This shaft drives the orbiting scroll of a dry vacuum pump round a 5 mm radius. Positions are in mm along its axis from the motor's flange.

- Motor shaft: 14 across, ends at 30; its key reaches 9 from the axis. It must not touch our shaft.
- Rear weight: bore 24, from 12.5 to 20.5. It brings in the torque: 250 W at 1,450 rpm, 1.65 N·m.
- Seal: 25 lip, 21.5 to 28.5.
- Main bearing: bore 25, 30 to 46, held by a 1.2 circlip on the motor side.
- Front weight: bore 30, 51 to 63, fitted from the scroll end.
- Scroll's bearing: bore 15, 65 to 74, on the 5 mm throw. It slides on at assembly, and other parts set its axial position.
- Force on the scroll's bearing from that torque: 1.65 / 0.005 = 330 N.
- Vacuum at the scroll end, air at the motor end.
- 500 a year.

The diameters step up from the motor end, 24, 25 and 30 mm, so seal and bearing pass freely over the smaller seat. Both weight seats are 0.04 mm oversize for a press fit. The bearing seat is 0.005 mm tight, between the 30 mm shoulder and the circlip.

The motor's shaft reaches inside this one, so the end is bored 20 mm wide to a floor at 32 mm. That clears the key all round. 

The crank pin lies wholly within the 30 mm circle, so the front weight slides on over it. The pin is 0.008 mm loose in its bearing, and its shoulder stops 1 mm short, so the shaft can't push the scroll along. At the pin's root, 330 N x 5.5 mm / 331 mm³ gives 5.5 MPa.

I turn it from 42CrMo4, with the pin cut in offset jaws. This steel hardens for the seal's track. The seats are ground and the rest is nickel plated.

The model, in FreeCAD:

```python
"""Crankshaft."""

import FreeCAD as App
import Part
from FreeCAD import Vector

PRESS, TIGHT, PUSH = 0.04, 0.005, 0.008  # interference of pressed pieces and of k5 journals; play of g5 journals
WELL = 50
POCKET = 21.5
QUILL = (20, 32)
THROW = 5
PLATE_BACK = 65
MAIN_Z = 30
MAIN_W = 16
WEIGHTS = {"front": (47.5, 25, 12, 30, WELL + 1), "rear": (41, 27, 8, 24, 12.5)}  # radius, hub radius, thickness, bore, z
COLLAR, WEIGHT_SEATS, CRANK_END = MAIN_Z + MAIN_W, [hole + PRESS for *_, hole, _ in WEIGHTS.values()], WEIGHTS["rear"][-1]
SHAFT_GROOVE = (23.9, MAIN_Z - 1.3, MAIN_Z)


def rod(d, z0, z1, x=0):
    return Part.makeCylinder(d / 2, z1 - z0, Vector(x, 0, z0))


def turned(*points):
    """Revolves a half section given as (diameter, z)."""
    half = [Vector(d / 2, 0, z) for d, z in points]
    face = Part.Face(Part.makePolygon(half + half[:1]))
    return face.revolve(Vector(0, 0, 0), Vector(0, 0, 1), 360)


def groove(d, z0, z1, outside=100):
    return turned((d, z0), (outside, z0), (outside, z1), (d, z1))


cheek, (front, rear) = PLATE_BACK - 2, WEIGHT_SEATS
shaft = turned((0, CRANK_END), (23.4, CRANK_END), (rear, CRANK_END + 0.5), (rear, POCKET - 1), (25 + TIGHT, POCKET),
               (25 + TIGHT, COLLAR), (front, COLLAR), (front, cheek - 0.5), (29.5, cheek), (0, cheek))
shaft = shaft.cut(groove(*SHAFT_GROOVE))
# the shoulder stays clear of the scroll's bearing: other parts set its axial position
shaft = shaft.multiFuse([
    rod(19, cheek, PLATE_BACK - 1, THROW),
    rod(15 - PUSH, cheek, PLATE_BACK + 9, THROW),
]).removeSplitter()
pin_end = [e for e in shaft.Edges if e.CenterOfMass.z > PLATE_BACK + 9 - 0.01]
shaft = shaft.makeChamfer(0.5, pin_end)
shaft = shaft.cut(rod(QUILL[0], 0, QUILL[1]))  # the motor's shaft and key run clear in it

result = shaft
Part.show(result)
```
